We need the rear wall for the welded base of an impact crusher. It holds the adjuster of the lowest crushing apron and gives access to that apron's liner nuts. Datum: x from the machine's centre, z from the slab.

It stands between side walls at x ±740, on a foot plate at z 25 and under a flange at z 630. The adjuster's seat, 900 x 200, lies on its outer face at z 275. Two forks of 90 x 80 section slide through the wall at x ±348, z 275. The nuts lie ahead and lower, at x ±96, ±252, ±444 and ±600. Two covers of 530 x 232 sit outside at x ±348, z 502, with M16 bolts 486 x 160 apart. Hinge ears stand on the wall at x ±702.

Tramp iron pulls the seat rearward with 100 kN x 414 / 255 = 162 kN. Outdoors, dusty; 100 a year.

The wall must let two forks and a fitter's tools through, yet hold 162 kN just below the access openings. I cut it by plasma from S355 plate, which welds into the base and needs no tooling for 100 a year.

The fork ways are 130 mm round. A 90 x 80 fork measures 120 mm across its corners, so about 5 mm stays clear all round.

Each hatchway is 440 x 192 mm with 40 mm corners. Nuts at x 252 and 444 lie within its width; those at 96 and 600 are 32 mm past its ends and are reached at a slant. The cover keeps 20 mm of seat above and below, and 45 mm at the ends, where the M16 threads are.

The openings leave 600 of 1480 mm across the wall. At 30 mm thick, 600 x 30² is 91% of 1480 x 20², so the pierced wall resists bending almost like an unbroken 20 mm one.

The model, in CadQuery:

```python
"""Base back. Each hatchway opens on two bays of the third apron, and on the nuts of their liners.

Drawn lying flat: y is the height above the slab, the brief's z, and z runs through the thickness.
"""

import cadquery as cq

WALL_IN = 740
AXIS_Z = 645
FOOT_T = 25
FLANGE_T = 15
BASE_TOP = AXIS_Z - FLANGE_T
BASE_HATCHWAY = (440, 192, 40)
BASE_HATCH_AT = (348, 502)
BASE_BACK_T = 30  # it leads the third apron's blows round the hatchways
BASE_HATCH_BOLTS = [(x, z) for x in (-243, 243) for z in (-80, 80)]
BLOCK_PITCH = 348
ROD_X = BLOCK_PITCH
FORK_WAY = 130
THIRD_SEAT_Z = 275

BASE_HATCHES = [(s * BASE_HATCH_AT[0], BASE_HATCH_AT[1]) for s in (-1, 1)]
BASE_HATCH_TAPS = [(x + u, z + v) for x, z in BASE_HATCHES for u, v in BASE_HATCH_BOLTS]


def fork_ways(seat):
    return [(x, seat) for x in (-ROD_X, ROD_X)]


width, height, radius = BASE_HATCHWAY
hatchways = (
    cq.Workplane("XY")
    .pushPoints(BASE_HATCHES)
    .rect(width, height)
    .extrude(BASE_BACK_T)
    .edges("|Z")
    .fillet(radius)
)

result = (
    cq.Workplane("XY")
    .box(2 * WALL_IN, BASE_TOP - FOOT_T, BASE_BACK_T, centered=(True, False, False))
    .translate((0, FOOT_T, 0))
    .cut(hatchways)
    .pushPoints(fork_ways(THIRD_SEAT_Z))
    .circle(FORK_WAY / 2)
    .cutBlind(BASE_BACK_T)
    .pushPoints(BASE_HATCH_TAPS)
    .circle(16 / 2)
    .cutBlind(BASE_BACK_T)
)
```
